This is the metal head of a swinging fuse tube, 20,000 a year for outdoor cutouts. Positions run along the tube from its open lower end; z points away from the insulator.

The tube is 30 mm across up to x = 265.5, then 24.9 mm up to its end at x = 293. Notches 1 mm deep, at x = 275.5 and 288.5 on the +z side, let 3 mm cross pins lock the head to it.

A fuse link goes in from the top. Its button, 25.4 mm across and 2.5 thick, must be squeezed by a cap with an M28 × 1.5 thread, 8 mm long. The bore below is 18 mm.

Current of 200 A leaves through two sprung prongs, from y = 19 to 31 on each side. Their detents fit 11 mm pins at x = 285, z = −21. A hook stick with a 12 mm prong pulls and shoves the head from the +z side with up to 200 N.

Socket, pins and pull ring point three ways, and current must pass from the button to the pins. I cast them as one piece of brass in a gravity die and machine only the fits, seat, thread and holes.

The body is 32 mm across, from x = 266 to 308. Its 25 mm socket leaves 0.1 mm on the diameter for glue. Two bosses carry the cross holes, which run through the tube's notches, so the joint doesn't hang on glue alone.

A floor 3 mm thick above the tube's end is the button's seat. Over it comes the M28 thread with a relief 2.5 mm long, where the button lies.

The contact pins are milled to 11 mm and measure 60 mm over their ends, so each covers 11 mm of its prong. A 15 mm collar joins them to the body.

The ring is 30.5 mm inside, easy to find with a 12 mm prong, and 5.5 mm thick. A second, small eye sits on the insulator's side.

The part in build123d (millimetres):

```python
"""Upper ferrule."""

from math import cos, radians, sin
from build123d import *

DRAFT = 1.5
RIVET_HOLE = 3.1
TUBE_END_D = 25
TUBE_L = 293
BORE_D = 18
UPPER_FERRULE, UPPER_FERRULE_D = (266, 308), 32
RING_AT, RING_D, RING_T = (252, 42), 36, 5.5
EYE_AT, EYE_D, EYE_T = (267, -23.8), 13, 4
KEY_XS, KEY_Z, KEY_D, KEY_BOSS_D, KEY_L = (24, 275.5, 288.5), 13, 3, 8, 26
PIN_AT, PIN_D, PIN_L, COLLAR_D, COLLAR_L = Vector(285, 0, -21), 11, 60, 15, 28
BUTTON_SEAT = 296
THREAD_D = 28
RELIEF = 2.5
RELIEF_D = 28.4
FRONT = Rot(90, 0, 0)


def polar(length, angle):
    return Vector(length * cos(radians(angle)), length * sin(radians(angle)))


def barrel(d, start, end, rounding=0):
    with BuildPart() as part:
        with BuildSketch(Plane.YZ.offset(start)):
            Circle(d / 2)
        extrude(amount=end - start)
        if rounding:
            fillet(part.edges().filter_by(GeomType.CIRCLE), rounding)
    return part.part


def cross_boss(x, z, d, length):
    with BuildPart() as part:
        with BuildSketch(Plane.XZ), Locations((x, z)):
            Circle(d / 2)
        extrude(amount=length / 2, both=True, taper=DRAFT)
    return part.part


def upper_ferrule_casting():
    ring = Vector(RING_AT)
    with BuildPart() as ferrule:
        add(barrel(UPPER_FERRULE_D, *UPPER_FERRULE))
        add(barrel(UPPER_FERRULE_D + 1, UPPER_FERRULE[0], UPPER_FERRULE[0] + 3.5, 0.4))  # bead at the mouth
        for (x, z), d, t in ((RING_AT, RING_D, RING_T), (EYE_AT, EYE_D, EYE_T)):
            with Locations(Pos(x, 0, z) * FRONT):
                Torus(d / 2, t / 2)
        with BuildSketch(Plane.XZ):
            Polygon(ring + polar(RING_D / 2, -68), (267, 15), (267, 13), (286, 13), ring + polar(RING_D / 2, -34))
            Polygon((267, -13), (267, -17), (272, -19), (273.5, -24), (280, -22), (280, -13))
        extrude(amount=EYE_T / 2 + 0.2, both=True, taper=DRAFT)
        add(cross_boss(PIN_AT.X, PIN_AT.Z, COLLAR_D, COLLAR_L))
        for x in KEY_XS[1:]:
            add(cross_boss(x, KEY_Z, KEY_BOSS_D, KEY_L))
    return ferrule.part


start, end = UPPER_FERRULE
with BuildPart() as ferrule:
    add(upper_ferrule_casting())
    with Locations(Pos(PIN_AT) * FRONT):
        Cylinder(PIN_D / 2, PIN_L)
    for bore in ((TUBE_END_D, start, TUBE_L), (BORE_D, start, end), (THREAD_D, BUTTON_SEAT, end), (RELIEF_D, BUTTON_SEAT, BUTTON_SEAT + RELIEF)):
        add(barrel(*bore), mode=Mode.SUBTRACT)
    for x, d in zip(KEY_XS[1:], (RIVET_HOLE, KEY_D)):
        with Locations(Pos(x, 0, KEY_Z) * FRONT):
            Hole(d / 2)

result = ferrule.part
```
